- Heights are from the floor, widths from the column's middle.
- Job: close the view and the reach into a lift column through the tall slot in its front, while the carriage runs up and down.
- Slot: 90 mm wide, from the column's foot at 175 up to 1,174.
- Carriage: two 10 mm plates pass out through the slot, inner faces 56 mm apart.
- Foot: a steel block with a tapped M4 hole at height 180, facing forward.
- Column front: its inner face lies 2 mm ahead of that block's face, with two 4.5 mm holes on the middle line at 1,215 and 1,240.
- The lift's actuator stands 10 mm behind the block's face at its nearest.
- No load but a hand's touch. Indoors.
- 100 a year.

Only 2 mm is free between the foot's face and the column's front, and the carriage plates straddle whatever stands in the slot. So this is a flat strip of 2 mm DC01, laser-cut and powder coated black, so that the slot looks dark.

It is 52 mm wide, which leaves 2 mm to each carriage plate. Beside it 19 mm of the slot stays open each way, where the plates run. That keeps a hand out but lets a finger in to the moving carriage, so alone the strip would close neither the reach nor the whole view. I therefore ask the column's designer for a brush strip along each edge of the slot, with stiff bristles that stand 20 mm into the slot and so lap this strip by 1 mm; the plates and the leg cables part them as they pass. The brushes go on the front's outer face, in holders at most 14 mm wide, since the carriage's side covers run past beyond that. That closes the view, but a finger that pushes parts the bristles too, so the reach is still a miss. No fixed cover mends this, as a gap that passes a 10 mm plate lets a slim finger in. Whether the miss is accepted, or the column gets a cover that travels with the carriage, is for the lead engineer to choose.

So that no finger is crushed at the ends of the travel, 25 mm must stay free there wherever the carriage closes on a fixed edge within a finger's reach. The slot's upper end leaves 26 mm. The carriage's lower stop, 75 mm behind the column's front, leaves only 2 mm, so I ask the lift's designer to end the downward travel 23 mm higher. That does not make the miss harmless. On their way the carriage plates also pass the top of the actuator's tube with only 7.5 mm between, and their tops run up past the slot's upper end 20 mm behind the front, so a finger can still be caught at both places. I therefore advise the cover that travels with the carriage.

At 1,080 mm long the strip runs from just above the base to 81 mm past the slot's end, where it lies behind the column's front.

Two 5.4 mm holes at the top take self-clinching M4 nuts, since no spanner reaches behind it there. One 4.5 mm hole at the bottom takes a screw into the foot. Held only at its ends, the strip gives when it is pushed in the middle. I accept that, as it has to bear no more than a hand's touch.

CAD program (CadQuery, mm):

```python
"""Slot strip."""

import cadquery as cq

THICK_SHEET = 2
HEAVY = 10  # flat frame parts
CLEAR = {3: 3.4, 4: 4.5, 5: 5.5, 6: 6.6, 8: 9, 10: 11}
CLINCH_HOLE = {3: 4.2, 4: 5.4}  # for self-clinching nuts
BASE_TOP = 175
STRIP_W = 52
STRIP_TOP = 1255
STRIP_SCREWS = (1215, 1240)

cover = (
    cq.Workplane("XY", origin=(0, BASE_TOP + 0.2, 0))
    .box(STRIP_W, STRIP_TOP - BASE_TOP, THICK_SHEET, centered=(True, False, False))
    .edges("|Z")
    .fillet(2)
    .faces(">Z")
    .workplane(origin=(0, 0, 0))
    .pushPoints([(0, z) for z in STRIP_SCREWS])
    .hole(CLINCH_HOLE[4])
    .pushPoints([(0, BASE_TOP + HEAVY / 2)])
    .hole(CLEAR[4])
)

result = cover
```
